- Reservoir of a rack chiller, at least 1 L, filled and read from the front, drained at the rear.
- Origin: on the front panel's face, below the filler's axis, at the case's underside; x right, y back, z up, mm.
- Filler: screw cap with 38 x 3 thread and flat gasket; rim at y -18.8, z 136, facing forward.
- Level shows through a panel slot 20 x 72, centred at z 72.
- Hose barbs with 9.9 shanks seat at (50, 65, 34) for the pump, (0, 209, 92) return, (0, 209, 20) drain.
- On top, seats at z 167: vent at y 55; float switch at y 145, hole 22, reaching 110 down.
- A 36 wide strap at y 105 presses it onto foam at z 9.
- Room: x -33 to 54, z 3 to 174.
- Water or 20% ethylene glycol, 10 to 60 °C, no pressure; no copper or aluminium.
- 2,000 a year.

Blow moulding makes tank, neck and level window in one piece, with no joints between them to seal. Natural HDPE stands water and glycol, and the level shows through its 3 mm wall.

- **Volume:** inside, 75 x 189 mm and 95 mm deep to the window's top, less the round corners, is about 1.3 L.
- **Level window:** an 18 x 70 mm rib reaches through the panel's slot and stands 1 mm proud, so the liquid is seen right at the front.
- **Parting:** the mould parts through neck and rib, so both come free. The walls taper 1° each way from there.
- **Corners:** 26 mm at the bottom front and rear, as a blown wall thins in sharp corners.
- **Drain:** its nozzle runs in almost level with the floor, so little stays behind.
- **Strap grooves:** 1.5 mm deep in both flanks; they stop the tank from sliding under the strap.
- **Seats:** flats raised 1 mm on top give vent and float switch an even face. The holes are bored to size after moulding.

CAD program (CadQuery, mm):

```python
"""Tank."""

import math

import cadquery as cq

NECK_Z = 136
NECK_D = 38
CAP_H = 22
CAP_GAP = 1
CAP_WALL = 2.5
SEAL_T, SEAL_SQUEEZE = 2, 0.3
SEAL_Z = CAP_H - CAP_WALL - SEAL_T
NECK_END = -(CAP_GAP + SEAL_Z + SEAL_SQUEEZE)
LEVEL_Z, LEVEL_RIB, LEVEL_R = 72, (18, 70), 5
TANK_SIDES, TANK_Y, TANK_Z, TANK_R, TANK_WALL = (-31, 50), (10, 205), (9, 166), 9, 3  # 1.3 L at the top of the level rib
TANK_HEEL_R, TANK_OUT_Y, TANK_RETURN_Z, VENT_Y, FLOAT_Y, FLOAT_HOLE, TANK_BOSS = 26, 65, 92, 55, 145, 22, 1
NOZZLE_D = 21
NOZZLE_OUT = 4
STRAP_Y = 105
STRAP_W = 36
STRAP_GROOVE = 1.5
BARB_BEAD = 10
PORT_Z = 20
PUMP_Z = 34

TANK_SPIGOTS = [(0, TANK_RETURN_Z), (0, PORT_Z)]  # on the back
SPIGOT_END = TANK_Y[1] + NOZZLE_OUT


def root(w, h, z, y0, y1):
    """Selects the edges where a boss of size w x h, centred at height z, meets the skin between y0 and y1."""
    return cq.selectors.BoxSelector(
        (-w / 2 - 1, y0, z - h / 2 - 1), (w / 2 + 1, y1, z + h / 2 + 1), boundingbox=True
    )


def tank_form(inset):
    """The solid within the tank's skin, or so far inside it."""
    (y0, y1), (z0, z1) = TANK_Y, TANK_Z
    profile = (
        cq.Sketch()
        .rect(y1 - y0 - 2 * inset, z1 - z0 - 2 * inset)
        .vertices("<Y")
        .fillet(TANK_HEEL_R - inset)
        .reset()
        .vertices(">Y")
        .fillet(TANK_R - inset)
        .reset()
    )
    parting = cq.Workplane("YZ", origin=(0, (y0 + y1) / 2, (z0 + z1) / 2)).placeSketch(profile)
    # drafted both ways from the parting
    left = parting.extrude(-TANK_SIDES[0] - inset, taper=1).mirror("YZ")
    form = parting.extrude(TANK_SIDES[1] - inset, taper=1).union(left)
    form = form.edges("<X").fillet(TANK_R - 2 - inset)
    form = form.edges(">X").fillet(TANK_R - 1 - inset)

    half = STRAP_W / 2 + 5
    floor = half - STRAP_GROOVE / math.tan(math.radians(20))
    for s, x in zip((1, -1), TANK_SIDES):  # grooves for the strap
        skin = x + s * inset
        groove = (
            cq.Workplane("XY")
            .polyline([
                (skin, STRAP_Y - half),
                (skin, STRAP_Y + half),
                (skin + s * STRAP_GROOVE, STRAP_Y + floor),
                (skin + s * STRAP_GROOVE, STRAP_Y - floor),
            ])
            .close()
            .extrude(z1)
        )
        form = form.cut(groove)

    for y in (FLOAT_Y, VENT_Y):  # flat seats
        form = form.union(
            cq.Workplane(obj=cq.Solid.makeCone(20, 14, 2 * TANK_BOSS, cq.Vector(0, y, z1 - inset - TANK_BOSS)))
        )

    # the return, and the drain level with the floor
    d = NOZZLE_D - 2 * inset
    start = SPIGOT_END - TANK_HEEL_R
    spigots = (
        cq.Workplane("XZ", origin=(0, start, 0))
        .pushPoints(TANK_SPIGOTS)
        .circle(d / 2)
        .extrude(-(TANK_HEEL_R - inset))
    )
    roots = [root(d, d, z, start - 1, y1 - inset + 1) for _, z in TANK_SPIGOTS]
    form = form.union(spigots).edges(roots[0] + roots[1]).fillet(0.5 + inset)

    front = (y0 + inset - 1, y0 + inset + 1)
    w, h = LEVEL_RIB[0] - 2 * inset, LEVEL_RIB[1] - 2 * inset
    rib = (
        cq.Workplane("XZ", origin=(0, y0 + 5, LEVEL_Z))
        .rect(w, h)
        .extrude(y0 + 5 + 1 - inset)
        .edges("|Y")
        .fillet(LEVEL_R - inset)
    )
    form = form.union(rib).edges(root(w, h, LEVEL_Z, *front)).fillet(1.5 + inset)
    form = form.edges("<Y").fillet(LEVEL_R - 1 - inset)

    d = NECK_D - 2 * inset
    neck = cq.Workplane("XZ", origin=(0, y0 + 5, NECK_Z)).circle(d / 2).extrude(y0 + 5 - NECK_END)
    return form.union(neck).edges(root(d, d, NECK_Z, *front)).fillet(1.5 + inset)


tank = tank_form(0).cut(tank_form(TANK_WALL))

pump_hole = (
    cq.Workplane("YZ", origin=(TANK_SIDES[1], TANK_OUT_Y, PUMP_Z)).circle(BARB_BEAD / 2).extrude(4, both=True)
)
spigot_holes = (
    cq.Workplane("XZ", origin=(0, SPIGOT_END, 0))
    .pushPoints(TANK_SPIGOTS)
    .circle(BARB_BEAD / 2)
    .extrude(4, both=True)
)
vent_hole = (
    cq.Workplane("XY", origin=(0, VENT_Y, TANK_Z[1] + TANK_BOSS)).circle(BARB_BEAD / 2).extrude(4, both=True)
)
float_hole = (
    cq.Workplane("XY", origin=(0, FLOAT_Y, TANK_Z[1] + TANK_BOSS)).circle(FLOAT_HOLE / 2).extrude(4, both=True)
)

result = tank.cut(pump_hole).cut(spigot_holes).cut(vent_hole).cut(float_hole)
```
